Please design the roof of a narrow steel housing on a rail grab. It keeps stones and rain off the cylinder inside and ties the tops of the two side plates together.

From the middle of the housing, x along it:
- The side plates' outer faces are 186 mm apart, and each plate is 15 mm thick.
- Their top edges are level from x = −198 to +198, then curve down, by 5 mm at ±229.
- The cylinder's base pin lies across the housing at x = 256, and its fittings should be sheltered as far as that.
- With the cylinder at its highest, a hydraulic fitting comes within 7 mm of the level of the top edges.

It is welded for good and gets knocked by ballast and dropped rails. No working load is laid on it. 120 a year.

With 7 mm left over the highest fitting, nothing can hang from this piece inside the housing, so ribs are out. It is a flat plate, stiff by thickness alone. I take 8 mm S355, laser cut, which welds readily to the side plates and stands up to knocks.

It is 186 mm wide, flush with the outer faces, so nothing sticks out to catch a load. The square end stops at x = −229. The other end is bowed out by 30 mm to x = 259, which brings the middle of the roof just past the base pin's axis. Its two corners are rounded by 20 mm.

The weld runs along the level part of the side plates. Beyond that the roof overhangs their curved shoulders.

The part in build123d (millimetres):

```python
"""Cover."""

from build123d import *

PLATE_T, HOUSING_GAP = 15, 156
COVER_T, COVER_X, COVER_BOW, COVER_R = 8, 229, 30, 20
HOUSING_W = HOUSING_GAP + 2 * PLATE_T

half = HOUSING_W / 2
with BuildPart() as cover:
    with BuildSketch() as outline:
        with BuildLine():
            Polyline((COVER_X, half), (-COVER_X, half), (-COVER_X, -half), (COVER_X, -half))
            ThreePointArc((COVER_X, -half), (COVER_X + COVER_BOW, 0), (COVER_X, half))
        make_face()
        fillet(outline.vertices().group_by(Axis.X)[-1], COVER_R)
    extrude(amount=COVER_T)

result = cover.part
```
